Water enters the outer end of each arm bay in a spraying drone's hub. A barrier across the bay must keep it from the electrics further in.

- The bay is 58 mm high between two flat plates. Its side walls converge outward: they are 56.0 mm apart at 170 mm from the hub's axis, and 53.1 mm apart at 178 mm.
- The barrier stands between those two radii.
- Two 3.6 mm power leads run side by side through the bay, centred 33 mm above the floor, with a 2 mm signal lead on top of them. In two of the hub's eight bays a 1.5 mm aerial lead runs under them as well. The power leads are already connected at both ends when the barrier is fitted.
- The roof plate goes on afterwards.
- Folding the arm draws 35 mm of the leads outward through the barrier, and opening it sends them back.
- 1,600 are needed a year.

The bay tapers and the leads are already in place, so a soft block that seals by being squeezed suits it better than a fitted wall. Closed-cell foam, which doesn't soak up water, is laser-cut 8 mm thick to a plain outline.

It is 60 mm high for a 58 mm bay, so the roof plate presses it down by 2 mm. Its 56 mm width just enters at the inner end and is squeezed by about 3 mm at the outer end. No edge needs an accurate fit.

A 5 mm hole at 33 mm takes the leads, which are 7.2 mm wide together. The three leads fill 24 mm² and the hole has only 20 mm², so the soft foam stretches and closes round them. A hole that clears them, at 8.5 mm, has 57 mm² and would leave about 33 mm² open to the water. The guard's foot is glued to the floor plate against the drag of the leads. One arm should be folded and opened to see that the leads still slide their 35 mm. A 0.5 mm slit runs from the hole down to the bottom edge. The fitter pushes the guard down over the leads without unplugging anything, and the squeeze from the side walls closes the slit again.

CAD program (build123d, mm):

```python
"""Splash guard. Squeezed between two panels and the plates. It is pushed down over the arm's leads by its slit, and its foot is glued to the floor plate; y is up."""

from build123d import *

GUARD = (56, 60, 8)
GUARD_HOLE_Z = 33
GUARD_HOLE_D = 5  # smaller than the leads, so that the foam closes round them
GUARD_SLIT = 0.5


def holes(points, d):
    """Round holes in the sketch being built."""
    with Locations(points):
        Circle(d / 2, mode=Mode.SUBTRACT)


with BuildPart() as guard:
    with BuildSketch():
        Rectangle(*GUARD[:2], align=(Align.CENTER, Align.MIN))
        holes([(0, GUARD_HOLE_Z)], GUARD_HOLE_D)
        Rectangle(GUARD_SLIT, GUARD_HOLE_Z, align=(Align.CENTER, Align.MIN), mode=Mode.SUBTRACT)
    extrude(amount=GUARD[2])

result = guard.part
```
